- Floor of a clothes drawer; 60 N of folded clothes, spread out. 6,000 a year, at low cost.
- Datum: middle of the width, inner face of the drawer front (y to the rear).
- Side walls' inner faces at x ±355.25. Walls and front have grooves 3.5 wide and 6 deep; the side walls end at y 410.
- The drawer back stands on the base, centred on y 397.5. It takes screws of 3.5 with 10 mm flange heads from below at x ±200, plus one of 4 at x 0 that also holds a bar.
- That bar, 64 wide, supports the base along the middle from front to back.
- It slides in from behind, after front and sides are joined.
- Dry; the upper face is seen.

The bar underneath makes a thin sheet possible. It cuts the free span from 710 to 323 mm, and sag grows with the fourth power of the span, so it falls to about a twenty-third. As a strip between wall and bar, 3 mm fibreboard then sags about 5 mm under 60 N, with a stress near 2 MPa.

The sheet is a plain rectangle of 720.5 x 415 mm. It enters the side and front grooves by 5 mm of their 6, so it can't hold the corner joints open. The 0.5 mm of play in thickness lets it slide in from behind.

At the rear it runs under the drawer back to the ends of the side walls. Three 4.5 mm holes there take the screws. One hole size serves both kinds of screw, so the sheet needs a single drill.

The model, in FreeCAD:

```python
"""Drawer base. The origin is the centre of the sheet, 202.5 mm behind the inner face of the drawer front; z points up."""

import FreeCAD as App
import Part
from FreeCAD import Vector

WIDTH = 1280
THIN = 15
PANEL = 3  # fibreboard of back and drawer bases
POST = 66
FRONT_W = 765
SIDE_GAP = 3
SLIDE_INSET = 2  # keeps the slides clear of the post, and of the door however it is adjusted
X_OUT = WIDTH / 2
X_POST = X_OUT - POST
X_DOOR = -X_POST + FRONT_W + 2 * SIDE_GAP  # the shut door's free edge
X_BATTEN, X_BAY = -X_POST + SLIDE_INSET, X_DOOR - SLIDE_INSET  # the faces that carry the slides
LONG_SCREW_CLEAR = 4.5
SLIDE_T = 13.25  # side space between bare boards; four coats of 0.08 leave 12.93, the middle of the slide's 12.7 to 13.2
BOX_D, BOX_SIDE_L = 390, 410
BASE_IN = 5
BASE_SCREW_X = 200
BOX_W = X_BAY - X_BATTEN - 2 * SLIDE_T  # as wide as can pass between post and door
BOX_IN = BOX_W - 2 * THIN
BOX_BACK_Y = BOX_D + THIN / 2
BASE_Y = (BOX_SIDE_L - BASE_IN) / 2

SCREW_Y = BOX_BACK_Y - BASE_Y
BASE_SCREWS = [(-BASE_SCREW_X, SCREW_Y), (BASE_SCREW_X, SCREW_Y)]
STIFFENER_SCREW = [(0, SCREW_Y)]

base_w = BOX_IN + 2 * BASE_IN
base_l = BOX_SIDE_L + BASE_IN
base = Part.makeBox(base_w, base_l, PANEL, Vector(-base_w / 2, -base_l / 2, -PANEL / 2))
for x, y in BASE_SCREWS + STIFFENER_SCREW:
    base = base.cut(Part.makeCylinder(LONG_SCREW_CLEAR / 2, 2 * PANEL, Vector(x, y, -PANEL)))

result = base
Part.show(result)
```
